The touch screen of a disinfection robot stands off the cabinet's front on a short arm between two mounting plates. This part is the arm.

Measured from the rear plate's front face, on the arm's axis:
- Both plates are aluminium, 96 mm square and 6.35 mm thick, each with a 20 mm lead hole in its middle and M4 screws on a 75 mm square.
- The rear plate stands upright. The front plate's back face crosses the axis at 46.4 mm, and leans back 20 degrees at the top.
- Leads of 3 and 4 mm run from hole to hole and mustn't show.
- Someone may press down on the screen's front edge with 200 N, 113 mm out.
- The surface is seen, and is wiped with peroxide solution.
- One for each robot, 100 a year.

Leads that mustn't show ask for a hollow arm, so I saw it from stock square tube: 50.8 mm with a 3 mm wall, in 6063, which welds to the plates. One end is cut square and the other at 20 degrees. It measures 37 mm along the top and 56 along the bottom, and no other machining is needed.

Strength doesn't decide the size. 200 N at 113 mm is 22.6 Nm, and on the tube's 8,630 mm³ that gives under 3 MPa.

Room does. The 44.8 mm bore clears the lead holes and their grommets. Outside, the tube's faces stay 12 mm inside the lines of screws at 37.5 mm from the axis, or 10.5 mm above and below on the front plate, where the slanting cut is 54.1 mm tall. That leaves space for a weld all round. A square section also shows at once if the screen is being welded on askew. White powder coat follows welding.

CAD program (FreeCAD, mm):

```python
"""Screen stub, in the robot's coordinates: z is up, and the arm runs forward along -y.
The rear plate's front face meets the arm's axis at (0, -246.35, 1218.3)."""

import FreeCAD as App
import Part
from FreeCAD import Vector

THICK = 6.35
CABINET_L = 580
CABINET_Y = 50
CABINET_FRONT = CABINET_Y - CABINET_L / 2
SCREEN_AT = Vector(0, -324, 1268)
SCREEN_LEAN = 20
BEZEL_T = 20
BACK_T = 20
VESA_V = -36
STUB = 50.8
STUB_WALL = 3
X = Vector(1, 0, 0)
SCREEN_PLANE = App.Placement(SCREEN_AT, App.Rotation(X, 90 - SCREEN_LEAN))


def slab(size, z0, z1, foot):
    """A square of the given size, from z0 to z1 in front of the foot."""
    corner = foot + Vector(-size / 2, -z1, -size / 2)
    return Part.makeBox(size, z1 - z0, size, corner)


VESA_PLANE = SCREEN_PLANE * App.Placement(Vector(0, 0, -BEZEL_T - BACK_T - THICK), App.Rotation())
STUB_Z = VESA_PLANE.multVec(Vector(0, VESA_V, 0)).z
STUB_FOOT = Vector(0, CABINET_FRONT, STUB_Z)  # on the cabinet's front face; the rear plate lies between it and the arm

stub = slab(STUB, THICK, 100, STUB_FOOT)
stub = stub.cut(slab(STUB - 2 * STUB_WALL, THICK, 100, STUB_FOOT))

# Trim the front end to the leaning VESA plane
beyond = Part.makeBox(200, 200, 200, Vector(-100, -100, 0))
stub = stub.cut(beyond.transformed(VESA_PLANE.toMatrix()))

result = stub.removeSplitter()
Part.show(result)
```
